When our floor robot lifts its squeegee, the arm rises into a plastic vee that steers it to the middle. We need the crosspiece that holds the vee.

Heights are from the floor, y from the centre line, x rearward from the vee's back face. The frame's side plates have their inner faces at y ±285, each with two clearance holes for M6 at x 28, heights 275 and 295. The vee bolts on with four M5 screws at y ±65, height 319, and y ±130, height 292. Its working edge is flat at height 309 out to y ±33.5, then falls at 24° to y ±155. The steel arm must touch only the vee.

A motor hangs above, with its underside at 345, between y 94 and 186 on one side. The arm pushes up with 300 N at most. Wet area, 200 a year.

This is a bridge across 570 mm with an upward push near its middle, so the metal belongs on edge. I cut it from 6 mm S235 and bend a 40 mm ear back at each end. The ears lie along the side plates and are tapped M6, so the screws go in from outside. S235 rusts in the wet, so the finished plate is painted black.

It measures 568 mm over the ears, 2 mm less than the space between the side plates. At the full 570 mm it would jam wherever the welded frame comes out a little narrow. Shims at the screws fill what gap is left, 1 mm a side in a true frame, so the screws clamp the ears without bending them.

The lower edge follows the vee's outline 5 mm higher, flat at 314 and then parallel to the flanks, so the arm meets plastic first. The upper edge rises to about 341 over the middle and falls to 305 toward the ears, which keeps it under the motor.

That leaves 27 mm of height at the centre, the weakest section. As a simple beam it sees 300 × 570 / 4 = 43 N·m on 729 mm³, or 59 MPa. The four M5 holes are tapped in the plate too, so the vee can be changed without reaching behind it.

CAD program (CadQuery, mm):

```python
"""Centring plate. The vee's back face, the brief's x 0, is at x 93 here; y and z are the brief's."""

import math
import cadquery as cq

SIDES = (-1, 1)  # left, right
RAIL_W = 40
RAIL_Y = 265
FRAME_Z = 530
LUG_T = 6
OUTER_Y = RAIL_Y + RAIL_W / 2
SWIVEL_W = 40
ARM_Y = SWIVEL_W / 2 + LUG_T + 1.5
CENTRING_X, CENTRING_Z, CENTRING_H, CENTRING_EAR = 93, 265, 40, 40
CENTRING_GAP = 1  # between each ear and its side plate, filled with shims at the screws
VEE_TOP, VEE_SLOPE, VEE_Y, VEE_PROUD, VEE_SCREWS = 309, 24, 155, 5, ((65, 319), (130, 292))

ear, apex, top = CENTRING_X + CENTRING_EAR, ARM_Y + LUG_T, VEE_TOP + VEE_PROUD
side = OUTER_Y - CENTRING_GAP  # outer face of an ear
under = [(apex, top, 3), (apex + (top - CENTRING_Z) / math.tan(math.radians(VEE_SLOPE)), CENTRING_Z, 20), (OUTER_Y + 5, CENTRING_Z, 0)]
over = [(OUTER_Y + 5, CENTRING_Z + CENTRING_H, 0), (VEE_Y + 10, CENTRING_Z + CENTRING_H, 30), (60, top + 27, 30)]
half = [*under, *over]

# front elevation, with its corners rounded
elevation = (
    cq.Workplane("YZ")
    .polyline([(y, z) for y, z, r in half] + [(-y, z) for y, z, r in reversed(half)])
    .close()
    .extrude(ear + 5)
)
for y, z, r in half:
    if r:
        for s in SIDES:
            corner = cq.selectors.NearestToPointSelector(((ear + 5) / 2, s * y, z))
            elevation = elevation.edges(corner).fillet(r)

# bent sheet with an ear at each end
inside = (
    cq.Workplane("XY", origin=(CENTRING_X + LUG_T, 0, -5))
    .box(CENTRING_EAR, 2 * (side - LUG_T), FRAME_Z + 10, centered=(False, True, False))
    .edges("|Z and <X")
    .fillet(LUG_T)
)
centring = (
    cq.Workplane("XY", origin=(CENTRING_X, 0, 0))
    .box(CENTRING_EAR, 2 * side, FRAME_Z, centered=(False, True, False))
    .edges("|Z and <X")
    .fillet(2 * LUG_T)
    .cut(inside)
    .intersect(elevation)
)

# screw holes through the ears
ear_holes = (
    cq.Workplane("XZ")
    .pushPoints([(ear - 12, CENTRING_Z + z) for z in (10, CENTRING_H - 10)])
    .circle(6 / 2)
    .extrude(400, both=True)
)

# screw holes for the vee
vee_holes = (
    cq.Workplane("YZ", origin=(CENTRING_X - 5, 0, 0))
    .pushPoints([(s * y, z) for s in SIDES for y, z in VEE_SCREWS])
    .circle(5 / 2)
    .extrude(LUG_T + 10)
)

result = centring.cut(ear_holes).cut(vee_holes)
```
